- Fixed part of a sink soap pump: clamps in the deck and holds pump and sponge tray. Datum: deck surface, heights up.
- Deck: 25 mm hole, 1 to 18 mm thick. Below it go a washer (5.3 mm squeezed, 21 mm bore) and a 14.5 mm high G1/2 nut, pulling 250 N.
- Pump barrel, inserted from above: its 22.6 mm flange must rest at 58; below that a 19.2 mm land 5 mm long with a 17 x 1.5 O-ring 3 mm down, then 17.2 mm across to height 12.
- An 8 mm hose, 9 mm where stretched, leaves downward.
- Tray sleeve: stands at height 3, 28 mm long, 29.5 mm outside (29 mm at its foot), bore 24.8 mm at its foot, narrowing 0.5 degrees a side. Its foot has 12 round pockets, 2.2 mm across on an 11.9 mm radius, 5.4 mm deep.
- The head's skirt, 24.4 mm inside its mouth with the same taper, comes down to 32.
- 150 N downward on the pump. Detergent, hot splashes.
- 200,000 a year; no unscrewing cores.

Column, flange and shank are one ABS moulding, with a core from each end. Two jaws form the outside thread, so nothing has to unscrew. The shank is 40 mm long: 18 mm of deck, the washer and the nut take 37.8 mm. Its bore is 14 mm, which passes the stretched hose and leaves about 1.9 mm of wall under the thread at the thin end. There 250 N gives under 3 MPa.

The column is 24.6 mm across at its foot and narrows by 0.5 degrees, the same as sleeve and skirt, so their play stays even. The bore starts at 19.5 mm, which squeezes the O-ring by about 18 %, and has a lead-in so that the ring isn't cut. It funnels down to the shank below the barrel. Twelve pegs, 5 mm high and standing 0.6 mm out of the column's foot, fit the tray's pockets. The 39 mm flange thins from 3 mm to 1.6 mm at its rim.

The model, in CadQuery:

```python
"""Body. Column, deck flange and threaded shank."""

from math import radians, tan
import cadquery as cq

DRAFT = 0.5
PLAY = 0.2  # running and slip fits, on the diameter
EDGE = 0.4  # lead-in chamfers
ROUND = 0.8  # corners of the mouldings
THREAD_D, PITCH, THREAD_H, FLANK = 20.955, 1.814, 1.162, 27.5  # G1/2, ISO 228 class B
SHANK_UNDER = 0.2
TURNS = 22
SHANK_L = 40
SHANK_BORE = 14
FLANGE_D, FLANGE_T, FLANGE_RIM = 39, 3, 1.6
COLUMN_D = 24.6
COLUMN_H, COLUMN_BORE, COLUMN_LEAD, COLUMN_SEAT = 58, 19.5, 1.2, 6
SPLINES, SPLINE_D, SPLINE_H, SPLINE_OUT = 12, 2, 5, 0.6  # they set the tray's angle
WASHER_SET = 5.3
NUT_TURN = 9
SLEEVE_D = 29.5


def lean(length, angle=DRAFT):
    """How far a drafted wall moves over this length."""
    return length * tan(radians(angle))


SPLINE_AT = COLUMN_D / 2 + SPLINE_OUT - SPLINE_D / 2


def thread_turn(foot, turn=360):
    """A turn of the shank's thread groove, from this radius inward."""
    tip = PITCH / 4 - lean(THREAD_H / 2, FLANK)
    base = tip + lean(THREAD_H + 0.1, FLANK)
    helix = cq.Wire.makeHelix(PITCH, PITCH * turn / 360, foot)
    return (
        cq.Workplane("XZ")
        .polyline([(foot + 0.1, -base), (foot - THREAD_H, -tip), (foot - THREAD_H, tip), (foot + 0.1, base)])
        .close()
        .sweep(helix, isFrenet=True)
    )


shank, column, bore, top = (THREAD_D - SHANK_UNDER) / 2, COLUMN_D / 2, COLUMN_BORE / 2, COLUMN_H - FLANGE_T
body = (
    cq.Workplane("XZ")
    .polyline([
        (FLANGE_D / 2, 0), (FLANGE_D / 2, FLANGE_RIM), (SLEEVE_D / 2, FLANGE_T), (column, FLANGE_T),
        (column - lean(top - EDGE), COLUMN_H - EDGE), (column - lean(top) - EDGE, COLUMN_H),
        (bore + EDGE, COLUMN_H), (bore, COLUMN_H - COLUMN_LEAD),
        (bore - lean(COLUMN_SEAT), COLUMN_H - COLUMN_LEAD - COLUMN_SEAT), (bore - lean(top) - PLAY / 2, FLANGE_T),
        (SHANK_BORE / 2, -FLANGE_T), (SHANK_BORE / 2 + lean(SHANK_L), -SHANK_L),
        (shank - THREAD_H - EDGE / 2, -SHANK_L), (shank, THREAD_H - SHANK_L), (shank, 0),
    ])
    .close()
    .revolve(360, (0, 0, 0), (0, 1, 0))
    .edges(cq.selectors.RadiusNthSelector(-1))
    .edges(">Z")
    .fillet(ROUND)
)

# Splines for the tray
splines = (
    cq.Workplane("XY", origin=(0, 0, FLANGE_T))
    .polarArray(SPLINE_AT, 0, 360, SPLINES)
    .circle(SPLINE_D / 2)
    .extrude(SPLINE_H, taper=2 * DRAFT)
)
body = body.union(splines)

# G1/2, moulded between two jaws
groove, first = thread_turn(shank), -WASHER_SET - PITCH * NUT_TURN / 360
for turn in range(TURNS):
    body = body.cut(groove.translate((0, 0, first - turn * PITCH)))

result = body
```
